In a wheel motor turning at up to 620 rpm, a magnet ring has to be carried on two 6905 bearings (42 mm outside) and joined to a sun gear and a brake disc. In mm along the axis, the bearings lie at 109 to 118 and 123 to 132, the magnet ring (171.6 bore, 194 outside) ends at 137 with six M4 threads on a 186 circle, the brake disc has a 54.2 bore with flats 50.1 apart from 117 to 130, and the gear's knurled 31.58 spigot is pressed in from 134.5 to 142.5; windings and brake end at 134, and a wall stands at 144, from which a 42 mm seal round the gear reaches back to 143. A fixed floor ends at 104, and a fixed 29 mm sleeve lies inside the rotor from 132 to 134. The peak torque is 33 Nm, the room is dry, and 240 are needed a year.

Turned from solid, a disc this wide with a deep hub would start at about 3 kg and end under 0.5 kg. I have it sand cast in A356 instead, which needs only a pattern, and turn the seats, the hub's outside and ends, and both faces of the web. As cast, a face can be about 1 mm out, which is all the room there is to the windings and the floor, and twice the 0.5 mm between hub and seal, so the casting needs about 2 mm to spare on each face.

The web has just 10 mm between windings and wall. It runs from 135 to 140 mm, 5 mm thick, and thins to 3 mm under the magnet ring. That leaves 1 mm to the windings and room for low screw heads on the other side. A 171.55 mm step centres the magnets.

The hub is 54 mm across, with two milled flats for the brake disc. At 33 Nm their edges see about 37 MPa, which cast aluminium can bear.

Both bearings sit in one bore of 42.03 mm, for a bonded fit, and a circlip groove secures them. The gear's seat is 31.5 mm, which grips its spigot by 0.08 mm.

The part in build123d (millimetres):

```python
"""Rotor disc."""

import math
from math import cos, radians, sin, tan
from build123d import *

ROTOR_BEARING_Z = (109, 123)
SLEEVE_Z = 132
BONDED = 0.03  # play of a bearing that is bonded into aluminium with retaining compound for 180 C
MAGNET_D = 171.6
ROTOR_D = 194
DISC_Z = 137
DISC_TOP = 140
ROTOR_PCD = 186
ROTOR_SCREWS = 6
DISC_HUB_D, DISC_HUB_Z, DISC_FLATS, DISC_FLATS_END = 54, 105, 50, 131
CIRCLIP_GROOVE = (44.5, ROTOR_BEARING_Z[0] - 1.85, ROTOR_BEARING_Z[0])
SUN_SEAT = (31.5, 134.5, 142.5)
ROTOR_DISC = [(42 + BONDED, DISC_HUB_Z, 0.5), (DISC_HUB_D, DISC_HUB_Z, 1), (DISC_HUB_D, DISC_Z - 2), (MAGNET_D - 0.05, DISC_Z - 2, 0.5), (MAGNET_D - 0.05, DISC_Z), (ROTOR_D, DISC_Z),
              (ROTOR_D, DISC_TOP, 0.3), (DISC_HUB_D, DISC_TOP), (DISC_HUB_D, SUN_SEAT[2], 0.5), (*SUN_SEAT[::2], 0.5), SUN_SEAT[:2], (29.6, SUN_SEAT[1]), (29.6, SLEEVE_Z + 0.8),
              (38, SLEEVE_Z + 0.8), (38, SLEEVE_Z), (42 + BONDED, SLEEVE_Z), (42 + BONDED, CIRCLIP_GROOVE[2]), CIRCLIP_GROOVE[::2], CIRCLIP_GROOVE[:2], (42 + BONDED, CIRCLIP_GROOVE[1])]
CLEAR = {3: 3.4, 4: 4.5, 5: 5.5, 6: 6.6, 8: 9, 10: 11}
SIDES = (-1, 1)
ON_BASE = (Align.CENTER, Align.CENTER, Align.MIN)


def polar(radius, angle):
    return (radius * cos(radians(angle)), radius * sin(radians(angle)))


def circle_of(pcd, count, start=0):
    return [polar(pcd / 2, start + k * 360 / count) for k in range(count)]


def outline(points, radius=0):
    """A face through (x, y) or (x, y, corner radius)."""
    spots, ends = [Vector(*p[:2]) for p in points], []
    for k, here in enumerate(spots):
        r = points[k][2] if len(points[k]) > 2 else radius
        back, on = (spots[k - 1] - here).normalized(), (spots[(k + 1) % len(spots)] - here).normalized()
        half = math.acos(max(-1, back.dot(on))) / 2
        ends.append((here + back * r / tan(half), here + (back + on).normalized() * (r / sin(half) - r), here + on * r / tan(half)) if r else (here, None, here))
    edges = []
    for k, (first, middle, last) in enumerate(ends):
        if middle is not None:
            edges.append(Edge.make_three_point_arc(first, middle, last))
        if (ends[(k + 1) % len(ends)][0] - last).length > 1e-6:
            edges.append(Edge.make_line(last, ends[(k + 1) % len(ends)][0]))
    face = Face(Wire(edges))
    return face if face.normal_at().Z > 0 else -face


def chamfered(section):
    """A half section as plain (diameter, z) corners."""
    spots, out = [Vector(p[0] / 2, p[1]) for p in section], []
    for k, here in enumerate(spots):
        legs = [here + (spots[n % len(spots)] - here).normalized() * section[k][2] for n in (k - 1, k + 1)] if len(section[k]) > 2 else [here]
        out += [(round(2 * p.X, 3), round(p.Y, 3)) for p in legs]
    return out


def half(section):
    return Plane.XZ * outline([(d / 2, z) for d, z in chamfered(section)])


ROTOR_HOLES = circle_of(ROTOR_PCD, ROTOR_SCREWS)

with BuildPart() as disc:
    revolve(half(ROTOR_DISC), Axis.Z)
    with Locations([(0, s * (DISC_FLATS / 2 + 5)) for s in SIDES]):
        Box(DISC_HUB_D, 10, DISC_FLATS_END, align=ON_BASE, mode=Mode.SUBTRACT)
    with Locations(ROTOR_HOLES):
        Hole(CLEAR[4] / 2, DISC_TOP)

result = disc.part
```
